- Job: move a wheel's M5 bolt up or down by at least 0.7 mm to take the play out of a rolling carriage, then stay put when the bolt's nut is tightened.
- Datum: outer face of a 6 mm acrylic plate, at a 9.2 mm hole.
- On the plate's inner face a spacer must bear on the acrylic, not on this part.
- It is turned from outside with a common hand tool, while the nut is loose.
- Some bolts are 50 mm long and pass two of these parts, so at most 3 mm may stand outside the plate. Sideways, stay within 18 mm across.
- Bolt tension is 1,500 N; keep the pressure on the acrylic under 20 MPa.
- 160 a year.

A bush with an off-centre bore does this in one piece. The bore is 0.75 mm off the spigot's axis, so half a turn moves the bolt by 1.5 mm.

The 9 mm spigot turns in the plate's hole with 0.2 mm of play. It is 5.5 mm long in a 6 mm plate, so the spacer behind it clamps the acrylic and friction locks the setting. The 5.1 mm bore leaves 1.2 mm of wall at its thinnest, enough for a piece that is only squeezed.

The head is a hexagon for a 14 mm spanner, 2.5 mm thick. Around the hole it bears on about 103 mm², so 1,500 N makes 14.5 MPa.

Spigot and head are turned from 6061-T6 bar and the hexagon is milled. The hexagon then locates the piece in a jig for the offset hole, so every piece has its high side at the same place on the hexagon.

The part in build123d (millimetres):

```python
"""Eccentric. Origin on the spigot, under the head. Turned by its hexagon, it draws a lower wheel against the rail; the wheel's nut locks it."""

from build123d import *

PX, PY, PZ = Vector(1, 0, 0), Vector(0, 1, 0), Vector(0, 0, 1)
UP = (Align.CENTER, Align.CENTER, Align.MIN)
THROW = 0.75
ECCENTRIC_D = 9
ECCENTRIC_L = 5.5
ECCENTRIC_BORE = 5.1
ECCENTRIC_HEAD, ECCENTRIC_FLATS, ECCENTRIC_SIDES, ECCENTRIC_T = 16, 14, 6, 2.5  # for a 14 mm spanner


def place(origin, z=PZ, x=None):
    """A location with its z, and if given its x, along these directions."""
    return Plane(origin, x_dir=x or (PY if abs(z.X) > 0.9 else PX), z_dir=z).location


def bore(origin, along, d, depth):
    """Cuts a flat-bottomed hole into the piece that is being built."""
    with Locations(place(origin, along)):
        Cylinder(d / 2, depth, align=UP, mode=Mode.SUBTRACT)


SLEEVE_EDGE = 0.3


def turned(points):
    """A solid of revolution about z, from its half section (radius, z)."""
    with BuildPart() as part:
        with BuildSketch(Plane.XZ):
            Polygon(*points, align=None)
        revolve(axis=Axis.Z)
    return part.part


r, h, c = ECCENTRIC_D / 2, ECCENTRIC_HEAD / 2, SLEEVE_EDGE
with BuildPart() as part:
    add(turned([(0, -ECCENTRIC_L), (r - c, -ECCENTRIC_L), (r, c - ECCENTRIC_L), (r, 0), (h, 0), (h, ECCENTRIC_T - c), (h - c, ECCENTRIC_T), (0, ECCENTRIC_T)]))
    with BuildSketch():
        RegularPolygon(ECCENTRIC_FLATS / 2, ECCENTRIC_SIDES, major_radius=False)
    extrude(amount=ECCENTRIC_L, both=True, mode=Mode.INTERSECT)
    bore((-THROW, 0, -ECCENTRIC_L), PZ, ECCENTRIC_BORE, ECCENTRIC_L + ECCENTRIC_T)

result = part.part
```
